We need a pull-and-push link for a welding robot's elbow. It connects a crank to the tail of the upper arm, with its two pivots 520 mm apart and parallel.

At the crank end a 22 mm steel pin is fixed in the link and turns in the crank; the crank's boss starts 15 mm to one side of the link's mid-plane. At the other end an 18 mm steel pin is fixed in the link and turns in a fork with a clear gap of 28 mm, centred on the same plane.

The force reaches 11.8 kN either way, when the motor gives its peak torque at the end of travel. It reverses with every move. The link works in the open, in spatter and dust. Quantity: 400 a year.

In tension the job is easy; in compression a slim link could buckle. I take a plain bar 30 mm deep and 20 mm thick, sand cast in A356 and parted along its length. The straight pull gives 11,800 / 580 = 20 MPa. The crank holds its pin from one side, so the link bends as well. Pin and crank take most of that, but I reckon with the whole lever to the boss: 11.8 kN x 15 mm = 177 N m, which adds 93 MPa on a section modulus of 1,900 mm³. The sum of 113 MPa is under the 165 MPa or so at which A356-T6 yields. In mid-travel, where peak torque gives 5 kN, it is 48 MPa, and the casting bears about 60 MPa without end. Full torque at the end of travel goes past that, and nothing limits how often it comes, so in A356 the link falls short. It must be cast in ductile iron 500-7 instead: in the same shape that bears about 150 MPa without end, cast skin included, and adds some 1.6 kg. Across its thin direction it would buckle at about 50 kN, four times the load, even in aluminium, so it is the bending and not the buckling that asks for iron.

The eyes are 50 mm across and 24 mm thick. That leaves 2 mm on each side in the fork and 3 mm to the crank's boss, and a 14 mm wall round the 22 mm bore, where a pin is pressed in.

The centre distance decides whether the linkage stays a parallelogram, so both eyes are bored in one set-up. The casting is screwed down by lugs for that. Three short flats on the upper edge remain where lugs and gate are milled off.

The part in build123d (millimetres):

```python
"""Rod."""

import functools
import math
from build123d import *

LOWER_ARM = 520
DRAFT = 1.5
LEAD_IN = 0.5
ROD_H, ROD_T, ROD_EYE_R, ROD_EYE_T, PIN_D, CRANK_PIN_D = 30, 20, 25, 24, 18, 22
ROD_FLATS, ROD_FLAT_L = (60, LOWER_ARM / 2, LOWER_ARM - 60), 44  # where its gate and its two clamping lugs are milled off


def facing(origin, normal, x_dir=None):
    """A place on a face: its z points out of the work."""
    return Plane(origin, x_dir=x_dir, z_dir=normal).location


def flank(y, spots=((0, 0),), way=None):
    """Places at (x, z) on a face square to Y, which looks away from the middle unless way says otherwise."""
    return [facing((x, y, z), (0, way or math.copysign(1, y), 0), (1, 0, 0)) for x, z in spots]


def turned(profile, at=Location(), mode=Mode.ADD, arc=360):
    """Revolves (diameter, z) corners about the z of at. A third number is a chamfer, or a radius if negative."""
    with BuildSketch(Plane.XZ) as half:
        Polygon(*[(p[0] / 2, p[1]) for p in profile], align=None)
        for d, z, edge in (p for p in profile if len(p) > 2):
            corner = half.vertices().sort_by_distance((d / 2, z, 0))[0]
            chamfer(corner, edge) if edge > 0 else fillet(corner, -edge)
    revolve(at * half.sketch, Axis(at.position, Plane(at).z_dir), arc, mode=mode)


def seat(place, *steps, above=0):
    """A stepped bore of (diameter, depth) with a lead-in at its mouth."""
    mouth, depths = steps[0][0], [LEAD_IN, *(depth for _, depth in steps)]
    walls = [(d, -z) for k, (d, _) in enumerate(steps) for z in depths[k:k + 2]]
    turned([(0, above + 0.01), (mouth + 2 * LEAD_IN, above + 0.01), (mouth + 2 * LEAD_IN, 0), *walls, (0, -depths[-1])], place, Mode.SUBTRACT)


def oblong(w, h, r=0, at=(0, 0)):
    with BuildSketch() as shape:
        with Locations(at):
            SlotOverall(w, h) if 2 * r == h < w else RectangleRounded(w, h, r) if r else Rectangle(w, h)
    return shape.sketch.face()


def disc(d, at=(0, 0)):
    with BuildSketch() as shape:
        with Locations(at):
            Circle(d / 2)
    return shape.sketch.face()


def upright(face, z0, z1, taper=0, mode=Mode.ADD):
    """Extrudes a face of the XY plane from z0 to z1, narrowing by taper."""
    extrude(Pos(0, 0, z0) * (face if z1 > z0 else -face), abs(z1 - z0), taper=taper, mode=mode)


def drafted(face, half, mode=Mode.ADD, middle=0):
    """A boss or rib on both sides of a parting square to Y."""
    extrude(Plane.XZ.offset(-middle) * face, half, both=True, taper=DRAFT, mode=mode)


@functools.cache
def rod_body():
    with BuildPart() as body:
        drafted(oblong(LOWER_ARM, ROD_H, 0, (LOWER_ARM / 2, 0)), ROD_T / 2)
        fillet(body.edges().filter_by(Axis.X).filter_by(lambda edge: abs(edge.center().Y) > 1), 3)
        for x in (0, LOWER_ARM):
            drafted(disc(2 * ROD_EYE_R, (x, 0)), ROD_EYE_T / 2)
    return body.part


with BuildPart() as rod:
    add(rod_body())
    for x in ROD_FLATS:
        upright(oblong(ROD_FLAT_L, 2 * ROD_T, 0, (x, 0)), ROD_H / 2 - 0.5, ROD_H, mode=Mode.SUBTRACT)
    for x, d in ((0, CRANK_PIN_D), (LOWER_ARM, PIN_D)):
        seat(flank(ROD_EYE_T / 2, [(x, 0)])[0], (d, ROD_EYE_T))

result = rod.part
```
